- Upper or lower side of a welded, box-shaped clamp arm; each arm has two, 235 apart over their outer faces.
- Datum: the arm's pivot, x towards the load, y outwards.
- Pivot: a tube of 90 passes through and is welded in.
- Clamp cylinder: its 40 mm pin sits at (296, 343) and brings 48 kN to each plate. An M6 screw, 27 from the pin's axis, locks the pin's head.
- Inner wall, rolled: its outer face runs from (49, -38) straight towards (376, 381) and on to (617, 455), the corner rounded to R 270.
- Outer skin, 12 thick, fits between the plates; its inner face runs from (617, 455) to (150, 406).
- The cylinder's foot, an eye of 68 taller than the arm, stands at (-130, 340) on the frame. The arm swings 10 degrees towards it and 28 away.
- Indoors; 240 a year.

The inner edge follows the rolled wall from end to end, so one unbroken fillet can join them along the arm's most loaded side. The outer edge laps the skin's 12 mm and ends flush with it.

I use S355, 20 mm thick. The cylinder's pin then bears with 48 kN / (40 x 20) = 60 MPa. Its hole is drilled after welding, so that both plates of an arm line up; the M6 thread for the locking screw lies beside it.

Between skin and pivot the edge runs through (30, 290). The cylinder's foot is taller than the arm, so the plates must pass beside it; more than 80 mm remain with the arm fully open. Round the pivot the heel has a radius of 62, which leaves about 17 mm of steel outside the tube's hole.

The model, in OpenSCAD:

```openscad
// Arm plate, drawn in the truck's own x and y: the arm's pivot, the brief's datum, lies at (2300, 270).

$fn = 360;

PIN_HOLE = 40.25;
PIN_LOCK = 27;
ROLL_X = 3122;
ROLL_D = 1400;
ARM_T = 20;
SKIN_T = 12;
BOSS_D = 90;
PIVOT = [2300, 270];
ROD_EYE = [2596, 613];
HEEL_R = 62;
RUBBER_T = 5;
PAD_T = 12;
PAD_KNUCKLE_D = 51;
HINGE_ANGLE = 94.5;
TIP_ANGLE = 17;
TIP_T = 30;
TIP_OUT = 28;
WEB_ANGLE = 52;
WEB_R = 240;

function way(a) = [cos(a), sin(a)];

HINGE = [ROLL_X, 0] + (ROLL_D / 2 + RUBBER_T + PAD_T + PAD_KNUCKLE_D / 2) * way(HINGE_ANGLE);

function on_tip(back, out) = HINGE - back * way(TIP_ANGLE) + out * way(TIP_ANGLE + 90);

SKIN_START = on_tip(145, TIP_OUT);
SKIN_END = [2450, 676];
ARM_BACK = [2330, 560];
SKIN_WAY = (SKIN_END - SKIN_START) / norm(SKIN_END - SKIN_START);
TIP_WAY = -way(TIP_ANGLE);
WEB_IN = way(WEB_ANGLE - 90);
HEEL = PIVOT + WEB_IN * HEEL_R;
KNEE_BACK = ((HEEL - on_tip(0, TIP_OUT)) * WEB_IN) / (TIP_WAY * WEB_IN);  // where the outer faces of tip and inner wall would meet
KNEE_R = WEB_R + TIP_T;
KNEE_CENTRE = on_tip(KNEE_BACK - KNEE_R * tan((WEB_ANGLE - TIP_ANGLE) / 2), TIP_OUT - KNEE_R);

// points of an arc from angle a to angle b, both ends included
function arc(centre, r, a, b) =
    let (n = ceil($fn * abs(b - a) / 360))
    [for (i = [0 : n]) centre + r * way(a + (b - a) * i / n)];

module holes(d, spots) {
    for (p = spots)
        translate(p) circle(d = d);
}

module outline() {
    out = [SKIN_WAY[1], -SKIN_WAY[0]] * SKIN_T;
    polygon(concat(
        arc(KNEE_CENTRE, KNEE_R, WEB_ANGLE + 90, TIP_ANGLE + 90),
        [SKIN_START, SKIN_START + out, SKIN_END + out, ARM_BACK],
        arc(PIVOT, HEEL_R, 165, WEB_ANGLE + 270)
    ));
}

linear_extrude(height = ARM_T)
    difference() {
        outline();
        holes(BOSS_D + 0.3, [PIVOT]);
        holes(PIN_HOLE, [ROD_EYE]);
        holes(6, [ROD_EYE - [PIN_LOCK, 0]]);
    }
```
